A large 3D printer stands on four levelling feet, and this part joins one foot to a corner of the frame. It seats on an upright steel plate, 100 x 100 x 10 mm, whose lower outer corner is rounded to 65 mm. Measured outward and down from the plate's upper inner corner, which is 140 mm above the floor, M8 threads lie behind the plate at (22, 89) and (73, 73); screw heads of 14 mm at (22, 22) and (89, 22) must stay free. Along the plate's inner edge a second upright plate stands out at right angles; its screw heads reach 14.4 mm outward and must stay free too. The foot has a 70 mm base and an upright M12 stem that ends 76 mm above the floor. The part must stay within the plate's outline and 90 mm of its face. If the machine rocks on two feet, each carries 2.8 kN. We need 160 a year for an indoor workshop.

The foot pushes up beside the plate, so the part needs a long upright thread and a broad seat. I mill it from S235, 24 mm thick, which leaves 6 mm of steel on each side of the M12 thread.

The thread sits 47 mm out, almost midway between the two M8 screws, so they share the load. It runs through the full 35 mm height, and the stem fills 33 mm of that.

The load acts 12 mm off the plate: 2.8 kN x 12 mm = 34 N m. The block pivots on its top edge, and the lower screw takes about 1.1 kN, which is little for M8.

The outline runs from 15 to 86 mm outward and from 62 to 97 mm down. That just carries the 13 mm head of the lower screw, clears the upper heads, stays 0.6 mm off those on the second plate, and follows the plate's 65 mm round. A black coat keeps off rust.

The model, in OpenSCAD:

```openscad
// Foot block. x runs outward and y down from the plate's upper inner corner; z = 0 is the middle of the block's thickness.

$fn = 96;

CLEAR_M8 = 9;
PROFILE_H = 100;
PROFILE_R = 65;
PORTS = [[22, 89], [73, 73]];  // M8 screws, outward and down from the plate's upper inner corner
FOOT_AT = 47;
FOOT_THREAD = 12;
FOOT_BLOCK_T = 24;
FOOT_BLOCK_FROM = [15, 62];
FOOT_BLOCK_TO = [86, 97];
eps = 0.01;

module corner_plate() {
    flat = PROFILE_H - PROFILE_R;
    hull() {
        square([PROFILE_H, flat]);
        square([flat, PROFILE_H]);
        intersection() {
            translate([flat, flat]) circle(r = PROFILE_R, $fn = 360);
            square(PROFILE_H);
        }
    }
}

module foot_block_outline() {
    intersection() {
        corner_plate();
        translate(FOOT_BLOCK_FROM) square(FOOT_BLOCK_TO - FOOT_BLOCK_FROM);
    }
}

module foot_block() {
    difference() {
        linear_extrude(FOOT_BLOCK_T, center = true) foot_block_outline();

        for (p = PORTS)
            translate(p)
                cylinder(d = CLEAR_M8, h = FOOT_BLOCK_T + 2 * eps, center = true);

        translate([FOOT_AT, 0, 0])
            rotate([-90, 0, 0])
                cylinder(d = FOOT_THREAD, h = PROFILE_H);
    }
}

foot_block();
```
